Inside a telescopic strut, the foot of a sliding rod has to be kept central and stopped from pulling out. Quantity: two a year.
- Rod: 18 mm stainless, plain, with nothing to screw to. The part sits flush with its lower end.
- Tube round it: 26 mm bore, stainless, greased. Its mouth is 531 mm above the rod's foot when the strut is shut.
- A guide ring fills the last 20 mm of the tube below the mouth. The part meets this ring at full stretch.
- Stroke wanted: 480 mm.
- Loads in sliding are light: the strut's own weight, and a soft bump at each full stretch.
- Shut, the strut carries a robot's arm that is laid right back, up to about 2.5 kN. The rod's foot, and the part flush with it, then stand on a floor with a 15 mm hole.
- It can't be reached for service once the strut is closed.

Steel sliding in a stainless tube would gall, and nobody can get in to repair it. Phosphor bronze runs well on stainless with a little grease, so the part is a plain bronze ring, turned and bored.

Its length comes from the stroke: 531 − 20 − 480 = 31 mm. It therefore works as a distance piece too, stopping the rod after exactly 480 mm. At full stretch this ring and the guide together still hold the rod over 51 mm, so it can cock only slightly.

The outside is 25.6 mm, 0.4 mm smaller than the tube's bore, which leaves room for grease. The bore is 18.2 mm, and the 0.2 mm over the rod is filled with retaining compound. With such light loads in sliding that holds without a thread or a pin, neither of which the plain rod offers. When the strut is shut, the rod's own end stands on the floor too. Even if the ring took the whole 2.5 kN, the bond would see only 2500 / (π × 18 × 31) = 1.4 MPa, a small part of what retaining compound holds. The outer edges and the top of the bore have 0.5 mm chamfers.

The part in FreeCAD (millimetres):

```python
"""Rod piston."""

import math
import FreeCAD as App
import Part
from FreeCAD import Vector

STAGE_D = 32
ROD_D = 18
STRUT_WALL = 3
STRUT_SHUT = 606
STRUT_STROKE = 480
EYE_BASE = 20
STRUT_CAP_T = 6
GLAND_SEAT = 20
GLAND_HEAD = 7
WIPER_LIP = 3
BUMPER_T = 15
PISTON_FLOOR = 3
FLOOR_HOLE = 15


def chamfered(points):
    """A lathe profile of (radius, z) or (radius, z, chamfer), with its chamfers drawn out."""
    out = []
    for before, p, after in zip([points[-1], *points], points, [*points[1:], points[0]]):
        for q in (before, after) if len(p) > 2 else (None,):
            f = p[2] / math.dist(p[:2], q[:2]) if q else 0
            out.append((p[0] + f * (q[0] - p[0]), p[1] + f * (q[1] - p[1])) if q else p)
    return out


def profile(points):
    corners = [Vector(r, 0, z) for r, z in chamfered(points)]
    return Part.Face(Part.makePolygon([*corners, corners[0]]))


STRUT_BASE = EYE_BASE + STRUT_CAP_T
STRUT_FEET = STRUT_BASE + BUMPER_T + PISTON_FLOOR  # from the strut's lower pin to the feet of the rod and of the tube round it (the stage), when it is shut
GLAND_STEP = GLAND_HEAD + WIPER_LIP + 1
STAGE_TOP = STRUT_SHUT - EYE_BASE - GLAND_STEP


def piston_profile(outer, inner, mouth, floor=0):
    """Half the section of a ring on a sliding member's foot, which is z = 0. It meets the guide ring in the outer member's mouth at the stroke's end. Only the ring on the tube's own foot has a floor, on which the rod stands when shut; this one has none."""
    bore, outside, length = inner / 2 + 0.1, outer / 2 - STRUT_WALL - 0.2, mouth - GLAND_SEAT - STRUT_STROKE - STRUT_FEET
    foot = [(bore, 0), (FLOOR_HOLE / 2, 0), (FLOOR_HOLE / 2, -floor)] if floor else [(bore, 0)]
    return [*foot, (outside, -floor, 0.5), (outside, length, 0.5), (bore, length, 0.5)]


ROD_PISTON = piston_profile(STAGE_D, ROD_D, STAGE_TOP)

result = profile(ROD_PISTON).revolve(Vector(0, 0, 0), Vector(0, 0, 1), 360)
Part.show(result)
```
